Inside the robot's upper arm, six leads to the wrist need a place where they can be unplugged. Design the holder for their sockets.

The sockets snap into a 1.5 mm panel. Three power sockets measure 10 × 8.5 mm, three encoder sockets 11 × 6.5 mm, and each has a collar 2 mm larger both ways. The leads run along the arm, square to the panel.

It is fixed to two 12 mm bosses with M5 threads, 16 mm apart along the arm, near the arm's edge. Above their faces the lid's inside is 35 mm away at the edge, rising to 40 mm some 50 mm further in.

Plugs are mated with the socket held in the other hand, so allow only for shaking: about 5 N in all. The space is dry, and leads touch the edges. Yearly need: 300.

The snap-in sockets fix the sheet at 1.5 mm, so this becomes a laser-cut angle in 5052 aluminium with one bend. It is tumbled, because leads rub on its edges.

The foot is a 12 mm strip with two 5.5 mm holes, as wide as the bosses. The upright spreads to one side, away from the arm's edge, where the lid is higher. It widens only 4 mm above the seat, so just the narrow strip passes through the bend.

Six windows stand in two rows of three, 14 mm apart both ways: power below, encoders above. Each has 0.2 mm of play, and the collars still clear each other by at least 0.8 mm.

The upright is 33 mm high. Its outer corner is cut back by 8 mm, where the lid comes down.

Shaking along the arm gives 5 N × 18 mm on a modulus of 4.5 mm³, or 20 MPa of bending at the bend. The windows' middle also stands 25 mm to the side of the strip, and 5 N × 25 mm twists it: on a torsion modulus of 8.3 mm³ that is 15 MPa of shear. Together they come to about 33 MPa, still well below the sheet's yield.

The model, in build123d:

```python
"""Plug bracket. An angle with its foot on z = 0 and its back on x = 0."""

import math
from typing import NamedTuple
from build123d import *

PITCH = {3: 0.5, 4: 0.7, 5: 0.8, 6: 1}
COUNTERSUNK_HEAD = 11.2  # ISO 10642 M5
CLEAR = {3: 3.4, 4: 4.5, 5: 5.5, 6: 6.6}
ARM_PLUG = (10, 8.5, 14)
SIGNAL_PLUG = (11, 6.5, ARM_PLUG[2])  # a wrist encoder lead's plug is wider and flatter, so that neither kind enters the other's socket
RACK_HOLES = (10, 26)
RACK, RACK_ROWS, RACK_COLUMNS = (1.5, 12, 48, 33), (11, 25), (11, 25, 39)  # sheet, width of the foot, reach and height of the upright; its windows


class Holes(NamedTuple):
    """A pattern of holes. The face's z points out of the metal; a counterbore stands on the face."""
    face: Plane
    at: list
    d: float
    depth: float
    kind: str = "through"  # or "tap" (blind), "tap through", "ream" (blind), "countersunk"
    sink: tuple = ()  # counterbore: diameter, height

    def drilled(self):
        """Diameter and depth of the drill."""
        if self.kind.startswith("tap"):
            return self.d - PITCH[self.d], self.depth + 2.5 * PITCH[self.d] * (self.kind == "tap")
        return (self.d - 0.2, self.depth + 1) if self.kind == "ream" else (self.d, self.depth)


def facing(way, at, x=0, y=0):
    """The plane at that coordinate whose z is the way named; x and y move its origin along the other two axes."""
    sign, axis = (1 if way[0] == "+" else -1), way[1]
    origin = {"X": (at, x, y), "Y": (x, at, y), "Z": (x, y, at)}[axis]
    return Plane(origin, x_dir=(0, 1, 0) if axis == "X" else (1, 0, 0), z_dir=[sign * (axis == a) for a in "XYZ"])


def chamfered(points):
    """A closed outline of (r, z); a third number breaks that corner."""
    out = []
    for before, p, after in zip(points[-1:] + points[:-1], points, points[1:] + points[:1]):
        ends = (before, after) if len(p) > 2 else ()
        out += [tuple(v + (w - v) * p[2] / math.dist(p[:2], q[:2]) for v, w in zip(p[:2], q)) for q in ends] or [p]
    return out


def turned(points):
    """The outline (r, z) revolved about z."""
    with BuildPart() as piece:
        with BuildSketch(Plane.XZ):
            with BuildLine():
                Polyline(*chamfered(points), close=True)
            make_face()
        revolve(axis=Axis.Z)
    return piece.part


def cut(*shapes):
    add(list(shapes), mode=Mode.SUBTRACT)


def drill(*patterns):
    """Takes the holes out of the piece that is being built."""
    tools = []
    for holes in patterns:
        r, (core, deep), top = holes.d / 2, holes.drilled(), holes.sink[1] if holes.sink else 0
        line = [(0, top), (holes.sink[0] / 2, top), (holes.sink[0] / 2, 0), (r, 0)] if holes.sink else [(0, 0), (r, 0)]
        if holes.kind == "countersunk":
            line = [(0, 0), (COUNTERSUNK_HEAD / 2, 0), (r, r - COUNTERSUNK_HEAD / 2)]
        line.append((r, -holes.depth))
        blind = holes.kind in ("tap", "ream")
        line += [(core / 2, -holes.depth), (core / 2, -deep), (0, -deep - 0.18 * core)] if blind else [(0, -holes.depth)]
        tool = turned(line)
        tools += [holes.face.location * Pos(*p) * tool for p in holes.at]
    cut(*tools)


def rack_upright():
    """Its corner is cut back under the cover."""
    t, width, reach, height = RACK
    with BuildSketch() as upright:
        Polygon((-width / 2, 2 * t + 1), (reach, 2 * t + 1), (reach, height), (height - RACK_ROWS[1] - width / 2, height), (-width / 2, RACK_ROWS[1]), align=None)
        for row, plug in zip(RACK_ROWS, (ARM_PLUG, SIGNAL_PLUG)):
            with Locations(*[(column, row) for column in RACK_COLUMNS]):
                Rectangle(plug[0] + 0.2, plug[1] + 0.2, mode=Mode.SUBTRACT)
    return upright.sketch


t, width = RACK[:2]
with BuildPart() as bracket:
    with BuildSketch(Plane.XZ):
        with BuildLine():
            FilletPolyline((RACK_HOLES[1] + width / 2, t / 2), (t / 2, t / 2), (t / 2, 3 * t), radius=1.5 * t)
        trace(line_width=t)
    extrude(amount=width / 2, both=True)
    extrude(Plane.YZ * rack_upright(), t, dir=(1, 0, 0))
    drill(Holes(facing("+Z", t), [(x, 0) for x in RACK_HOLES], CLEAR[5], t))

result = bracket.part
```
